- Job: tie the two side frames of a robot's lower leg into one stiff box. Each leg has two such ties; 80 are needed a year.
- Side frames: their inner faces are parallel and 164 mm apart. For each tie, each has two 6.6 mm holes for M6 screws, 80 mm apart along the leg, through a 9 mm floor.
- Room: 130 mm along the leg, between two round joint housings. The outer face may stand up to 16 mm from the line of the screws. In front, the upper leg folds in between the side frames. With its stop buffers fully squashed, an outer face 6 mm from the line of the screws must end at least 86 mm from the knee's axis, which lies 135 mm from the tie's middle.
- Load: one frame is driven, but the end stops act on the other. Running onto a stop passes up to 1,000 N m, from drive and weight together, between them through the two ties, whose screw rows are 51 mm apart.
- One broad face is seen from outside; the other faces into the leg.
- Dry indoor use.

The tie must hold a 164 mm spacing and resist racking without much weight. I mill it from 35 mm 6061 plate, 94 mm along the leg and 12 mm thick where it is screwed, which leaves 18 mm at each end of the 130 mm room. The folded upper leg sets this length: at 106 mm the front tie would end 135 - 53 = 82 mm from the knee's axis, 4 mm short of the 86 mm needed, and be hit nearly 2 degrees before the end stop acts. At 94 mm it ends 135 - 47 = 88 mm away, which leaves 2 mm there.

A pocket 8 mm deep on the hidden side leaves a 4 mm skin. The side rims are 8 mm wide, but the ends stay solid for 20 mm, because the M6 core holes run 16 mm into them. Each end has two threads, 80 mm apart. Along each side rim stands a wall 6 mm thick, which reaches 25.5 mm in from the line of the screws and meets the wall of the leg's other tie there. The two walls add about 0.1 kg to a tie.

On each frame, four M6 screws sit 47 mm from their centre. Shared evenly, the torque puts 1000 / 0.047 / 4 = 5.3 kN on each, but two separate thin ties would twist too easily for that. They would pass it as a couple across their 51 mm: 1000 / 0.051 = 19.6 kN along each tie, or 9.8 kN a screw. Over half the span this would also rock each end with 19.6 × 0.082 = 1.6 kN m, and pull the screw 87 mm from the far edge with about 18 kN. An M6 of class 8.8 breaks at 16 kN. So the walls of the two ties are welded together where they meet, over the whole 164 mm, into one closed box.

The box measures 88 × 59 mm between the middles of its walls, and carries the torque as shear around them: 1,000,000 / (2 × 88 × 59) = 96 N/mm. That is 32 MPa in the 3 mm of skin under the outer face's seam, and 24 MPa in the welds, which are 4 mm deep; 6061 softened by welding yields in shear at about 60 MPa. The welds lie about 25 mm from the screws, so their heat hardly softens the threads. Welding pulls the ends out of line, so they are left long, and milled to 164 mm and drilled only afterwards.

With the box, the load is about 5.3 kN a screw, without the pull. Friction holds about 1.2 kN (an assumed 8 kN preload × 0.15), so a stop at full torque still makes the screws slip and bear on their holes, where an M6 shears at about 0.6 × 16 = 9.6 kN; to be tested.

The outer face is plain but for a seam 3 mm wide and 1 mm deep. All pocketing is from one side, and the end holes are drilled in a jig.

The model, in FreeCAD, shows one tie at its finished size:

```python
"""Shin web."""

import FreeCAD as App
import Part
from FreeCAD import Vector

SIDES = {-1: "right", 1: "left"}
PITCH = {2: 0.4, 3: 0.5, 4: 0.7, 5: 0.8, 6: 1, 8: 1.25, 10: 1.5}

DRUM_HALF = 69
RING_T = 12
CHEEK_GAP = 1
RING_OUT = DRUM_HALF + RING_T
CHEEK_IN = RING_OUT + CHEEK_GAP
WEB_T = 12
SHIN_WEB = 94  # ends short of the folded upper leg
WEB_ROWS = 51  # between the screw rows of a leg's two ties
BOX_WALL = 6
BOX_WELD = 4


def both(v):
    return (-v, v)


def web_bolts(span, pitch, size):
    """Screws into both ends of a web, which is drawn with y across the robot."""
    return [(Vector(x, side * span / 2, 0), Vector(0, -side, 0), size) for side in SIDES for x in both(pitch / 2)]


def tap(shape, bolts):
    """Threads at their major diameter over a deeper core hole."""
    for p, way, size in bolts:
        engaged = 2 * size
        core = size - PITCH[size]
        shape = shape.cut(Part.makeCylinder(size / 2, engaged + 2 * PITCH[size], p, way))
        shape = shape.cut(Part.makeCylinder(core / 2, engaged + 4 * PITCH[size], p, way))
    return shape


length = SHIN_WEB
span = 2 * CHEEK_IN
bolts = web_bolts(span, 80, 6)

# Its two walls meet those of the leg's other tie; the chamfers make the grooves in which they are welded into a box
half = [
    (length / 2 - BOX_WALL, -WEB_T / 2),
    (length / 2 - BOX_WALL, -WEB_ROWS / 2),
    (length / 2 - BOX_WELD, -WEB_ROWS / 2),
    (length / 2, -WEB_ROWS / 2 + BOX_WELD),
    (length / 2, WEB_T / 2),
]
corners = half + [(-x, z) for x, z in reversed(half)]
points = [Vector(x, -span / 2, z) for x, z in corners]
piece = Part.Face(Part.makePolygon(points + points[:1])).extrude(Vector(0, span, 0))

# Pocket
x, y = length / 2 - 8, span / 2 - 20
pocket = Part.makeBox(2 * x, 2 * y, WEB_T - 4, Vector(-x, -y, -WEB_T / 2))
pocket = pocket.makeFillet(10, [e for e in pocket.Edges if e.BoundBox.ZLength > 1])
piece = piece.cut(pocket)

# Seam
seam = Part.makeBox(3, span, 1, Vector(-1.5, -span / 2, WEB_T / 2 - 1))
piece = piece.cut(seam)

piece = tap(piece, bolts)

result = piece.removeSplitter()
Part.show(result)
```
